Two sliding jaws grip a phone; this piece guides them and backs the phone. Datum: pinion axis, on the front face of the rear plate. x forward, z up, mm.

- Jaw arms run along y, x 1.7 to 5.2. One jaw's lie at z 6.4 to 11.5 and −17.5 to −13.7; the opposite jaw's are the same, half a turn round x. Travel 11.
- Pinion: 16 over its teeth, x 0.3 to 5.2. It turns on a 3 mm pin that stands in the rear plate and reaches x 5.2.
- Phone's back: x 10, on 3 mm of foam.
- Rear plate: screws M3 at (y ±16, z 0) from behind; stop pins of 2 mm at (−4, −17) and (4, 17), reaching x 6.5. Behind this piece the plate spans y ±22 and z ±20.5, with a horn at each side, 16.5 to 22 from the middle, up to z 28.5; the two share this outline.
- A rubber band pulls each jaw inward with up to 7 N. The right jaw's peg is at y −38, z −17.5 to −25, the left's half a turn round; you provide the other anchors.

Ten a year.

Phone, foam and rear plate leave exactly 7 mm of depth. Four channels for the arms take 4.1 mm of it, with 0.3 mm of play all round, which leaves 1.4 mm behind and 1.5 mm in front.

I print it in PETG on its back, in fine layers. The channels' roofs are then bridges of under 6 mm, but 24 mm where the pinion's pocket, 17 mm across, joins two of them. The pocket opens to the rear, so the pinion goes in after the jaws, between their racks.

A block 44 mm wide guides the arms over most of their length, so they cock little. The stop pins' holes end 0.5 mm short of the front, which keeps the pins in. Brass inserts at y ±16 sit between the channels and take the plate's screws.

Each band hooks on a peg at y ±25, on a small ear beside the block, so it pulls nearly along the jaw's travel. Two thin horns rise 8 mm above the block.

The part in build123d (millimetres):

```python
"""Holder body. The brief's datum lies at x 39.5, y 0, z -6 in this program."""

from build123d import *

FIT = 0.2  # between a print and what lies in it
SLIDE = 0.3  # between prints that slide
LEAD_IN, HOLE_LEAD_IN = 0.5, 0.3
INSERT_D = 4
BODY_X, BODY_T, BODY_HALF, BODY_HALF_H = 39.5, 7, 22, 20.5
BODY_EDGE = 1  # the blend down each front edge
CLAMP_Z = -6  # the middle of the jaws
HORN_IN, HORN_OUT, HORN_TOP, HORN_T = 16.5, BODY_HALF, 22.5, 3.5
BODY_SCREW_Y = 16
ARM_X, ARM_T = 41.2, 3.5
RACK_ARM_TOP, GUIDE_ARM = 11.5, (-17.5, -13.7)
PINION_MODULE = 0.8
PINION_TEETH = 18
PITCH_R = PINION_MODULE * PINION_TEETH / 2
STOP_PIN_D, STOP_PIN_L, STOP_PIN_X, STOP_PIN_Y, STOP_PIN_Z = 2, 10, 36, -4, -17
PEG_W, PEG_L, PEG_HOOK = 3, 4.5, 1.5
TOP = (Align.CENTER, Align.CENTER, Align.MAX)


def span(a0, a1, b0, b1, mode=Mode.ADD):
    """A rectangle between limits, in the open sketch."""
    with Locations(((a0 + a1) / 2, (b0 + b1) / 2)):
        Rectangle(abs(a1 - a0), abs(b1 - b0), mode=mode)


def seat(d, depth=None):
    """A hole with a lead-in, at the open locations."""
    CounterSinkHole(d / 2, d / 2 + HOLE_LEAD_IN, depth, counter_sink_angle=90)


def facing(x, y, z, normal):
    return Plane((x, y, z), z_dir=normal).location


STOP_PINS = [(side * STOP_PIN_Y, CLAMP_Z + side * STOP_PIN_Z) for side in (1, -1)]
BODY_SCREWS = [(side * BODY_SCREW_Y, CLAMP_Z) for side in (-1, 1)]


def horned_outline():
    """The outline in y and z that the rear plate and this piece share: a block with two horns."""
    with BuildSketch() as outline:
        span(-BODY_HALF, BODY_HALF, CLAMP_Z - BODY_HALF_H, CLAMP_Z + BODY_HALF_H)
        for side in (-1, 1):
            span(side * HORN_IN, side * HORN_OUT, 0, HORN_TOP)
        chamfer(outline.vertices().group_by(Axis.Y)[-1], 1)
    return outline.sketch


def peg(y, z, hook):
    """The outline in y and z of a peg for an elastic band: it hangs from z, and hooks toward hook."""
    with BuildSketch() as outline:
        span(y - PEG_W / 2, y + PEG_W / 2, z, -BODY_HALF_H - PEG_L)
        span(y, y + hook * (PEG_W / 2 + PEG_HOOK - LEAD_IN), -BODY_HALF_H - PEG_L + PEG_HOOK, -BODY_HALF_H - PEG_L)
    return outline.sketch


BODY_PEG_Y = -BODY_HALF - PEG_W / 2 - PEG_HOOK
ARMS = [(PITCH_R - PINION_MODULE, RACK_ARM_TOP), GUIDE_ARM]

top, pocket = CLAMP_Z + BODY_HALF_H, PITCH_R + PINION_MODULE + LEAD_IN
with BuildSketch() as ear:  # carries a band's peg
    span(BODY_PEG_Y, -BODY_HALF, -BODY_HALF_H, GUIDE_ARM[0] - SLIDE)
    add(peg(BODY_PEG_Y, GUIDE_ARM[0] - SLIDE, 1))
with BuildPart() as body:
    with BuildSketch(Plane.YZ.offset(BODY_X)):
        add(horned_outline())
    extrude(amount=BODY_T)
    with BuildSketch(Plane.XZ) as scoop:  # the horns are thinner than the block
        span(BODY_X + HORN_T, BODY_X + 2 * BODY_T, top, 2 * HORN_TOP)
        fillet(scoop.vertices().group_by(Axis.X)[0].sort_by(Axis.Y)[0], HORN_T - LEAD_IN)
    extrude(amount=BODY_HALF, both=True, mode=Mode.SUBTRACT)
    fillet(body.edges().filter_by(Axis.Z).group_by(Axis.X)[-1], BODY_EDGE)
    with BuildSketch(Plane.YZ.offset(BODY_X)):
        with Locations((0, CLAMP_Z)), PolarLocations(0, 2):
            add(ear.sketch)
    extrude(amount=ARM_X + ARM_T - BODY_X)
    with BuildSketch(Plane.XZ):  # four channels for the jaws' arms
        for side in (-1, 1):
            for low, high in ARMS:
                span(ARM_X - SLIDE, ARM_X + ARM_T + SLIDE, CLAMP_Z + side * (low - SLIDE), CLAMP_Z + side * (high + SLIDE))
    extrude(amount=BODY_HALF, both=True, mode=Mode.SUBTRACT)
    with Locations(facing(BODY_X, 0, CLAMP_Z, (-1, 0, 0))):  # the pinion's pocket
        Hole(pocket, ARM_X + ARM_T + SLIDE - BODY_X)
        Cone(pocket, pocket + HOLE_LEAD_IN, HOLE_LEAD_IN, align=TOP, mode=Mode.SUBTRACT)
    with Locations(*[facing(BODY_X, y, z, (-1, 0, 0)) for y, z in STOP_PINS]):
        seat(STOP_PIN_D + FIT, STOP_PIN_X + STOP_PIN_L - BODY_X)
    with Locations(*[facing(BODY_X, y, z, (-1, 0, 0)) for y, z in BODY_SCREWS]):
        seat(INSERT_D, BODY_T)

result = body.part
```
